A fixed nut makes a tapping spindle advance 1 mm a turn, for 50 turns down and back at up to 1,800 rpm. Its steel screw, M22 × 1 left-handed, is threaded from 62 to 1 mm below the housing's top face when raised, and sinks 50 mm; a 15 mm spindle with a key that stands 9.5 mm from the axis follows above it. The housing has a 32 mm bore through its 42 mm roof, with a recess 57 across and 6 deep, and a turning sleeve runs 0.5 mm above the top face. The pull is at most 300 N, grease is the only lubricant, and two are needed a year.

The thread's place follows from the screw's travel. Raised, the screw covers 62 to 1 mm below the top face; lowered, 112 to 51. Only 62 to 51 is common to both, so the nut's thread starts at 62 and is 14 long. All of it is engaged at the top, and 11 turns at the bottom.

Those 11 turns have about 400 mm² of flank, so 300 N press with 0.75 N/mm². The screw rubs at about 2 m/s, and phosphor bronze runs on steel with grease without seizing.

Above the thread the bore opens to 24, which clears the screw's crests by 1 mm and holds grease. It also gives the threading tool a place to start from.

The nut hangs from a flange 56 × 6 that fills the recess. Three countersunk M4 screws on a 45 mm circle stay below the sleeve. It is turned from bar.

The model, in FreeCAD:

```python
"""Lead nut. Hangs in the housing's roof, packed with grease; the spindle's key passes above its thread. z = 194 is the housing's top face."""

import math
import FreeCAD as App
import Part
from FreeCAD import Vector

UP = Vector(0, 0, 1)
CLEAR = {3: 3.4, 4: 4.5, 5: 5.5, 6: 6.6, 8: 9, 10: 11}  # ISO 273 medium
LEAD_IN = 0.5
RUNNING = 0.04  # comes off the nut's outside, so that it enters the housing's bore
BODY_TOP = 194
LEAD_D = 22
LEAD_LOW = 132
LEAD_NUT_D, LEAD_NUT_THREAD, LEAD_NUT_RELIEF, LEAD_FLANGE, LEAD_FLANGE_T, LEAD_CIRCLE = 32, 14, 24, 56, 6, 45


def polar(radius, angle):
    return radius * math.cos(math.radians(angle)), radius * math.sin(math.radians(angle))


def circle_of(diameter, count, z, first=0):
    return [Vector(*polar(diameter / 2, first + 360 * k / count), z) for k in range(count)]


def outline(corners):
    points = [Vector(x, 0, z) for x, z in corners]
    return Part.Face(Part.makePolygon(points + points[:1]))


def half_section(outside, inside, lead=LEAD_IN):
    """A turned piece from its steps (diameter, from, to) in rising z, with a lead-in on every outer corner."""
    def side(steps, sign):
        corners = []
        for k, (d, z0, z1) in enumerate(steps):
            for z, inward, other in ((z0, 1, k - 1), (z1, -1, k + 1)):
                proud = not 0 <= other < len(steps) or sign * (d - steps[other][0]) > 2 * lead
                broken = [(d / 2 - sign * lead, z), (d / 2, z + inward * lead)][::inward]
                corners += broken if proud else [(d / 2, z)]
        return corners
    return outline(side(outside, 1) + side(inside, -1)[::-1])


def cleared(shape, size, depth, places):
    return shape.cut([Part.makeCylinder(CLEAR[size] / 2, depth, place - UP * depth) for place in places])


def countersunk(shape, size, depth, places):
    """For ISO 10642 heads."""
    shape = cleared(shape, size, depth, places)
    sink = 0.625 * size
    return shape.cut([Part.makeCone(size / 2, 1.125 * size, sink, place - UP * sink) for place in places])


LEAD_SCREWS = circle_of(LEAD_CIRCLE, 3, BODY_TOP, 90)

flange, relief = BODY_TOP - LEAD_FLANGE_T, LEAD_LOW + LEAD_NUT_THREAD
section = half_section(
    [(LEAD_NUT_D - RUNNING, LEAD_LOW, flange), (LEAD_FLANGE, flange, BODY_TOP)],
    [(LEAD_D, LEAD_LOW, relief), (LEAD_NUT_RELIEF, relief, BODY_TOP)],
)
nut = section.revolve(Vector(0, 0, 0), UP, 360)
nut = countersunk(nut, 4, LEAD_FLANGE_T, LEAD_SCREWS)

result = nut
Part.show(result)
```
